- Lower half of a survey drone's body; 200 a year.
- Datum: centre line, nose, floor. The joint with the upper half starts at z 220 mm and rises 2° aft; the y of hatch, seat, button, aerials and air inlet runs along it, every other y runs level.
- Encloses a tray 138 mm wide at z 204 (y 255 to 365) and a camera of 96 × 127 × 75 mm hanging from z 233 at y 622.
- Belly hatch: 135.2 × 161.2 mm, corners 11.6, centred at y 619.
- Controller seat: 38 × 84 mm, corners 7.5, at y 810.
- Four 16 mm legs, leaning inward by 38° from upright, with feet at (±175, 373.5, 11) and (±175, 726.5, 11).
- 12 mm button at y 75; two 6.35 mm aerial bases at x −42, y 272 and 475.
- Cooling air enters under the nose, through a mesh bonded inside that keeps spray out.
- A ledge with a gasket, bonded inside round the hatch's opening, carries and seals the hatch. A 28 mm cap closes the nose.
- At the tail, two 8 mm motor-mount arms pass at x ±20.
- Frames inside carry landing and payload loads. Rain, sun, −10 to 45 °C.
- Low mass; tooling must suit the volume.

This is a large, lightly loaded cover, so I want thin sheet and one cheap tool. At 200 a year, ASA formed over a single tool suits that, and ASA stands sun and rain. The wall is 1.2 mm; the double curvature and the frames keep it stiff.

The shell is about 180 mm wide and just under 100 mm deep, which clears tray and camera. Its sides lean by 3% at the joint, so it comes off the tool.

All openings are cut after forming. The hatch gets 136 × 162 mm, which leaves 0.4 mm of play all round. The seat's opening is 38.3 × 84.3 mm. The legs pass 16.5 mm holes, so the frames and not the skin hold them. The button has a 12.2 mm hole and the aerials 6.5 mm.

Three slots of 6.8 × 28 mm at y 150 let air in; they are narrow enough to leave ribs of skin between them. Two notches 11 mm wide at the tail pass the motor mount's arms.

CAD program (FreeCAD, mm):

```python
"""Lower shell, drawn about its joint: x to the left, y aft along the joint, z square to it and 0 at the joint. POD takes it to the datum at the floor."""

import math
import FreeCAD as App
import Part
from FreeCAD import Vector

GLUE = 0.1
SEAM = 0.085  # half the bond line between two half shells
PLY = 3
SHEET = 1.9
DRAFT = 0.03  # slope of a shell's sides at the parting
SIDES = {"left": 1, "right": -1}
POD_CAGE = (
    (3, 14, 14, 14, 2, 2), (6, 21, 20, 20, 2, 2), (17, 35, 31, 30, 2, 2), (52, 56, 48, 46, 2.1, 2.1),
    (125, 77, 73, 69, 2.2, 2.3), (220, 88, 91, 85, 2.3, 2.6), (320, 89, 101, 92, 2.6, 2.9), (430, 90, 104, 95, 3.2, 3),
    (540, 90, 99, 98, 3.5, 3), (640, 90, 87, 100, 3.4, 3), (725, 88, 72, 93, 3.1, 2.8), (790, 70, 58, 68, 2.7, 2.5),
    (860, 49, 44, 46, 2.3, 2.2), (920, 30, 29, 29, 2, 2))
POD_WALL = 1.2
NOSE_Z, POD_RISE = 220, 2  # the parting rises aft by this angle
POD = App.Placement(Vector(0, 0, NOSE_Z), App.Rotation(Vector(1, 0, 0), POD_RISE))
VENT_LENGTH, VENT_WIDTH, VENT_PITCH = 28, 6.8, 11
VENT_Y = 150  # cooling air enters under the nose
BELLY_HATCH = (538, 700, 136, 12)  # front, rear, width, corner radius
LEG_FRAME_Y = 385
REAR_FRAME_Y = 712
FIREWALL_Y = 893
POD_CONTROLLER_Y = 810
SEAT = (38, 84, 6)
SEAT_CORNER = 7.5
SWITCH_Y = 75
ANTENNA_X, ANTENNA_Y = -42, (475, 272)  # under the belly, behind and ahead of the front legs and a quarter wave (83) clear of them
FOOT_X, FOOT_R, LEG_D, LEG_SPLAY = 175, 11, 16, 38
CLAMP = (31.75, 40, 19.05)
CLAMP_AXIS = CLAMP[2] / 2
LEGS = {"front": (LEG_FRAME_Y, 1), "rear": (REAR_FRAME_Y + PLY, -1)}  # frame's face, the side it lies on
PUSHER_MOUNT_CIRCLE = 57
PUSHER_MOUNT_ARM = 8
PUSHER_MOUNT_PITCH = PUSHER_MOUNT_CIRCLE / math.sqrt(2)


def cage_row(cage, t):
    """The section at t (0 to 1) of the cubic B-spline that a cage of control sections spans."""
    spans = len(cage) - 3
    knots = [0] * 3 + [k / spans for k in range(spans + 1)] + [1] * 3
    first = min(int(t * spans), spans - 1)
    rows = [list(row) for row in cage[first:first + 4]]
    for level in (1, 2, 3):
        for j in range(3, level - 1, -1):
            share = (t - knots[first + j]) / (knots[first + j + 4 - level] - knots[first + j])
            rows[j] = [a + (b - a) * share for a, b in zip(rows[j - 1], rows[j])]
    return rows[3]


def solve(rising, value):
    """Where between 0 and 1 a rising function has this value."""
    low, high = 0, 1
    for _ in range(36):
        t = (low + high) / 2
        low, high = (t, high) if rising(t) < value else (low, t)
    return t


def cage_at(cage, station):
    return solve(lambda t: cage_row(cage, t)[0], station)


def hull_ring(cage, t, inset):
    """Points round the lower half of a section, inset square to the surface."""
    def ring(at):
        y, half, _, high, _, n = cage_row(cage, at)
        for k in range(17):
            c, s = math.cos(k * math.pi / 16), abs(math.sin(k * math.pi / 16))
            r = (abs(c) ** n + s ** n) ** (-1 / n)
            point = Vector((half - DRAFT * high * r * s) * r * c, y, high * r * s)
            normal = Vector(math.copysign(abs(c) ** (n - 1), c) / half, 0, s ** (n - 1) / high)
            normal.normalize()
            yield point, normal

    points = []
    for (p, normal), (b, _) in zip(ring(t), ring(t + 1e-5)):
        slope = (b - p).dot(normal) / (b.y - p.y)
        p = p - normal * (inset * math.hypot(1, slope))
        points.append(Vector(p.x, p.y, -(p.z + SEAM)))
    return points


def arch(points):
    """The curve through half a section, which leaves and meets the parting with its draft."""
    last = len(points) - 1
    step = (points[1] - points[0]).Length
    lean = -math.copysign(DRAFT, points[0].x)
    # Slopes of the cubic spline with a knot at each point, found by iteration
    slopes = [Vector(lean, 0, -1) * step] + [Vector()] * (last - 1) + [Vector(lean, 0, 1) * step]
    for _ in range(40):
        for k in range(1, last):
            slopes[k] = ((points[k + 1] - points[k - 1]) * 3 - slopes[k - 1] - slopes[k + 1]) * 0.25
    poles = [points[0], points[0] + slopes[0] * (1 / 3)]
    for k in range(1, last):
        poles.append(points[k] * 2 - points[k + 1] + (slopes[k] * 2 + slopes[k + 1]) * (1 / 3))
    poles += [points[last] - slopes[last] * (1 / 3), points[last]]
    curve = Part.BSplineCurve()
    curve.buildFromPolesMultsKnots(poles, [4] + [1] * (last - 1) + [4], [float(k) for k in range(last + 1)], False, 3)
    return curve


def stations(cage, per_span=3):
    count = per_span * (len(cage) - 3)
    return [k / count for k in range(count + 1)]


def hull_layer(cage, places, depth, thick):
    """A layer that follows half a hull's surface, about the parting."""
    sections = []
    for t in places:
        outer, inner = (hull_ring(cage, t, inset) for inset in (depth, depth + thick))
        sections.append(Part.Wire([
            arch(outer).toShape(),
            Part.LineSegment(outer[-1], inner[-1]).toShape(),
            arch(inner[::-1]).toShape(),
            Part.LineSegment(inner[0], outer[0]).toShape()]))
    return Part.makeLoft(sections, True, False, False, 8)


def pod_point(x, y):
    curve = arch(hull_ring(POD_CAGE, cage_at(POD_CAGE, y), 0))
    end = curve.LastParameter
    return curve.value(end * solve(lambda t: -curve.value(end * t).x, -x))


def on_pod(y, x=0.0):
    """A place on the pod's keel, with z pointing out."""
    at, across, along = (pod_point(x + dx, y + dy) for dx, dy in ((0, 0), (0.05, 0), (0, 0.05)))
    x_dir = across - at
    z_dir = (along - at).cross(x_dir)
    x_dir.normalize()
    z_dir.normalize()
    return App.Placement(at, App.Rotation(x_dir, z_dir.cross(x_dir), z_dir, "ZXY"))


def drilled(holes):
    """Cylinders for (place, diameter, depth): the drill starts at the place and runs against its z."""
    cylinders = []
    for at, d, depth in holes:
        cylinder = Part.makeCylinder(d / 2, depth)
        cylinder.Placement = at * App.Placement(Vector(0, 0, -depth), App.Rotation())
        cylinders.append(cylinder)
    return cylinders


def leg_places():
    """For each leg: its foot, with z up the leg."""
    return [App.Placement(Vector(side * FOOT_X, face - way * (CLAMP_AXIS + SHEET + GLUE), FOOT_R),
                          App.Rotation(Vector(0, 1, 0), -side * LEG_SPLAY))
            for face, way in LEGS.values() for side in SIDES.values()]


def switch_place():
    """Under the nose, where a hand reaches it from ahead, clear of the rotors."""
    return on_pod(SWITCH_Y)


def antenna_places():
    return [on_pod(y, ANTENNA_X) for y in ANTENNA_Y]


def window(middle, width, length, radius):
    """A rounded window's cutter, from the joint down."""
    x, y = middle
    dx, dy = width / 2 - radius, length / 2 - radius
    corners = [Part.makeCircle(radius, Vector(x + sx * dx, y + sy * dy, 0), Vector(0, 0, 1), 90 * k, 90 * k + 90)
               for k, (sx, sy) in enumerate(((1, 1), (-1, 1), (-1, -1), (1, -1)))]
    edges = []
    for corner, following in zip(corners, corners[1:] + corners[:1]):
        start, end = corner.valueAt(corner.LastParameter), following.valueAt(following.FirstParameter)
        edges += [corner, Part.LineSegment(start, end).toShape()]
    return Part.Face(Part.Wire(edges)).extrude(Vector(0, 0, -120))


def pod_windows():
    front, rear, width, radius = BELLY_HATCH
    hatch = [((0, (front + rear) / 2), width, rear - front, radius)]
    vents = [((k * VENT_PITCH, VENT_Y), VENT_WIDTH, VENT_LENGTH, 3.3) for k in (-1, 0, 1)]
    notches = [((way * PUSHER_MOUNT_PITCH / 2, FIREWALL_Y + 22), PUSHER_MOUNT_ARM + 3, 32, 3.3) for way in (1, -1)]  # pass the pusher mount's arms and its key
    seat = [((0, POD_CONTROLLER_Y), SEAT[0] + 3 * GLUE, SEAT[1] + 3 * GLUE, SEAT_CORNER)]
    return [window(*outline) for outline in hatch + vents + notches + seat]


def pod_holes():
    """Holes for the legs, the switch and the antennas."""
    up_leg = App.Placement(Vector(0, 0, 155), App.Rotation(Vector(1, 0, 0), 180))
    proud = App.Placement(Vector(0, 0, 3), App.Rotation())
    holes = [(POD.inverse() * foot * up_leg, LEG_D + 0.5, 55) for foot in leg_places()]
    holes += [(switch_place() * proud, 12.2, 10), *[(at * proud, 6.5, 8) for at in antenna_places()]]
    return holes


def make_pod_shell():
    shell = hull_layer(POD_CAGE, stations(POD_CAGE), 0, POD_WALL)
    shell = shell.cut(pod_windows())
    return shell.cut(drilled(pod_holes()))


result = make_pod_shell()
Part.show(result)
```
